We need the cover that closes the back of a flange-mounted servo motor against coolant spray and swarf (IP54). It seats through a flat gasket on a housing face 141 mm square, whose corners are cut to a 181 mm circle. Four M5 tapped holes lie in that face at the middles of the sides, 64 from the axis. Take the cover's joint face as datum. Inside, a tachogenerator fills an 86 mm circle as far as 11 mm, and the shaft's end turns within 20 mm diameter as far as 28. Keep another 40 mm free behind the shaft for a later brake. The cover may be up to 125 long and 155 wide. Dealers take it off with a hex key, working from behind. The frame runs at about 100 °C. Quantity: 2,000 a year.

A deep, thin cup in these numbers suits pressure die casting, in A380. It is 75.8 mm long with a 3 mm end wall, which leaves 45 mm behind the shaft. The outline follows the housing's. Outside draft is 0.6 degrees and the core's is 1.2, so the wall starts at 3 mm and thickens toward the closed end. The screws sit on lugs 9 mm thick at the bottom of four recesses, each 20 mm wide at the lug and open to the rear. A key reaches the heads straight from behind and nothing stands outside the square. The recesses' inner walls stay clear of the tachogenerator's circle. The screw holes are cored and widen toward the joint, so they need no drilling.

The part in build123d (millimetres):

```python
"""Rear cover."""

import math
from build123d import *

BODY = 141
BEVEL_D, BEVEL_BLEND = 181, 12          # crowned corners of brush housing and cover
HOUSING_END = 421
MOTOR_END = 498
SQUEEZED = 1.2
CLEAR = {3: 3.4, 4: 4.5, 5: 5.5, 6: 6.6}
COVER_SCREW, COVER_SCREW_R = 5, 64
COVER_AT = HOUSING_END + SQUEEZED
COVER_L = MOTOR_END - COVER_AT
COVER_WALL, COVER_DRAFT, CORE_DRAFT = 3, 0.6, 1.2
GROOVE_W, GROOVE_R, LUG_T = 20, 57.5, 9


def slope(length, angle):
    return length * math.tan(math.radians(angle))


def sharp_corners(sketch):
    """The vertices of a sketch at which its outline kinks."""
    found = []
    for v in sketch.vertices():
        ways = [e.tangent_at(t) for e in sketch.edges() for t in (0, 1) if (e.position_at(t) - Vector(v)).length < 1e-4]
        if len(ways) == 2 and abs(ways[0].dot(ways[1])) < 0.9995:
            found.append(v)
    return found


def drafted(outline, z, depth, angle, edge_r=0):
    """An outline at z, drawn out by depth (+ or -) and narrowing by angle, with its far edge rounded."""
    with BuildPart() as prism:
        with BuildSketch(Plane.XY.offset(z)):
            add(outline)
        extrude(amount=depth)
        draft([f for f in prism.faces() if abs(f.normal_at().Z) < 0.5], Plane((0, 0, z), z_dir=(0, 0, depth)), angle)
        if edge_r:
            fillet(prism.edges().group_by(Axis.Z)[-1 if depth > 0 else 0], edge_r)
    return prism.part


def body_outline(inset=0):
    """Brush housing and cover: a square with crowned bevels."""
    with BuildSketch() as outline:
        Rectangle(BODY - 2 * inset, BODY - 2 * inset)
        Circle(BEVEL_D / 2 - inset, mode=Mode.INTERSECT)
        fillet(sharp_corners(outline), BEVEL_BLEND - inset)
    return outline.sketch


def grooves(grow=0):
    """The four recesses for the cover's screws."""
    with BuildSketch() as recesses:
        with PolarLocations(GROOVE_R + GROOVE_W, 4):
            RectangleRounded(2 * (GROOVE_W + grow), GROOVE_W + 2 * grow, 6 + grow)
    return recesses.sketch


def cover_room():
    with BuildSketch() as room:
        add(body_outline(COVER_WALL))
        add(grooves(COVER_WALL - 0.4), mode=Mode.SUBTRACT)
        fillet(sharp_corners(room), 3.5)
    return room.sketch


with BuildPart() as cover:
    add(drafted(body_outline(), 0, COVER_L, COVER_DRAFT, 3.5))
    for groove in grooves(slope(COVER_L - LUG_T, COVER_DRAFT)).faces():
        add(drafted(groove, COVER_L, LUG_T - COVER_L, COVER_DRAFT, 0.8), mode=Mode.SUBTRACT)
    add(drafted(cover_room(), 0, COVER_L - COVER_WALL, CORE_DRAFT, 1.5), mode=Mode.SUBTRACT)
    with BuildSketch(Plane.XY.offset(LUG_T)):
        with PolarLocations(COVER_SCREW_R, 4):
            Circle(CLEAR[COVER_SCREW] / 2)
    extrude(amount=-LUG_T, taper=-3, mode=Mode.SUBTRACT)

result = cover.part
```
